- Holds two water sensors at the end of a swinging foil.
- Datum: the foil's end, at its leading edge; chord runs aft, length runs outward.
- Foil: 140 mm chord, 32 mm thick, symmetrical, with a 14 mm lead duct 95 mm aft.
- Sensors: two cylinders, 44 mm across, side by side along the chord. They point outward, and their inner ends need 70 mm of support.
- Leads from both sensors go up the duct.
- It swings in and out through a slot 88 mm wide. With the foil stowed, the slot ends 206 mm beyond the foil's end.
- Load: 110 N fore or aft if it meets an obstacle; otherwise drag at 3.5 knots.
- Sea water. Quantity: 6 a year.

The foil is 32 mm thick and the sensors are 44 mm, so the shoe has to swell from one to the other. Inner pockets and a changing section suit powder-printed PA12, which also needs no tool for six pieces.

A socket 50 mm deep takes the foil with 0.3 mm all round for glue. The body is 150 mm long, and widens from 44 mm at the socket's mouth to 62 mm. That leaves 13 mm on each side as it passes the slot.

Two bores, 44.4 mm across and 70 mm deep, sit 38 and 98 mm aft of the leading edge, with 15.6 mm between them. The wall beside them is 8.8 mm, thinning to 4.8 mm at the tapered end. Between bores and foil lies a chamber 30 mm long and 14 mm wide, where both leads turn into the duct. Rounded ends keep the drag down.

The model, in build123d:

```python
"""Keel shoe. x runs aft from the foil's leading edge and z outward from its inner end, so the brief's datum is at z = 830."""

from build123d import *

FOIL_CHORD = 140
FOIL_T = 32
KEEL_L = 830
SHOE_L = 150
SHOE_SOCKET = 50
SENSOR_D = 44


def block(x0, x1, y0, y1, z0, z1):
    return Solid.make_box(x1 - x0, y1 - y0, z1 - z0, Plane((x0, y0, z0)))


def rod(d, start, way, length):
    return Solid.make_cylinder(d / 2, length, Plane(start, z_dir=way))


def rounded_outline(corners):
    """A flat face through corners (u, v) or (u, v, radius)."""
    with BuildSketch() as outline:
        with BuildLine():
            Polyline(*[c[:2] for c in corners], close=True)
        make_face()
        for c in corners:
            if len(c) > 2:
                fillet(outline.vertices().sort_by_distance((*c[:2], 0))[0], c[2])
    face = outline.face()
    return face if face.normal_at().Z > 0 else -face


DOWN = Vector(0, 0, -1)


def oblong(x0, x1, width, radius):
    return rounded_outline([(x0, -width / 2, radius), (x1, -width / 2, radius), (x1, width / 2, radius), (x0, width / 2, radius)])


def foil_points(grow=0):
    """One side of the foil's section, from its nose to its blunt tail."""
    half = lambda t: 5 * FOIL_T * (0.2969 * t ** 0.5 - 0.126 * t - 0.3516 * t ** 2 + 0.2843 * t ** 3 - 0.0955 * t ** 4)
    return [(-grow + (FOIL_CHORD + 2 * grow) * t, half(t) + grow * min(8 * t ** 0.5, 1)) for t in (0, 0.01, 0.04, 0.1, 0.2, 0.3, 0.45, 0.6, 0.8, 1)]


def foil_face(grow=0):
    side = foil_points(grow)
    with BuildSketch() as foil:
        with BuildLine():
            skin = Spline(*[(c, -h) for c, h in side[:0:-1]], *side)
            Line(skin @ 1, skin @ 0)
        make_face()
    return foil.face() if foil.face().normal_at().Z > 0 else -foil.face()


SENSOR_CS = (38, 98)

z0, z1 = KEEL_L - SHOE_SOCKET, KEEL_L - SHOE_SOCKET + SHOE_L
oval = lambda z, length, width: Pos(FOIL_CHORD / 2 - 1, 0, z) * oblong(-length / 2, length / 2, width, width / 2 - 1).outer_wire()
with BuildPart() as shoe:
    add(Solid.make_loft([oval(z0, 154, 44), oval(KEEL_L, 156, 62), oval(z1 - 30, 156, 62), oval(z1, 132, 54)], ruled=True))
    with BuildSketch(Plane.XY.offset(z0)):
        add(foil_face(0.3))
    extrude(amount=SHOE_SOCKET, mode=Mode.SUBTRACT)
    add([rod(SENSOR_D + 0.4, (c, 0, z1), DOWN, 70) for c in SENSOR_CS], mode=Mode.SUBTRACT)
    add(block(SENSOR_CS[0] - 8, SENSOR_CS[1] + 8, -7, 7, KEEL_L, z1 - 70), mode=Mode.SUBTRACT)  # way for the leads

result = shoe.part
```
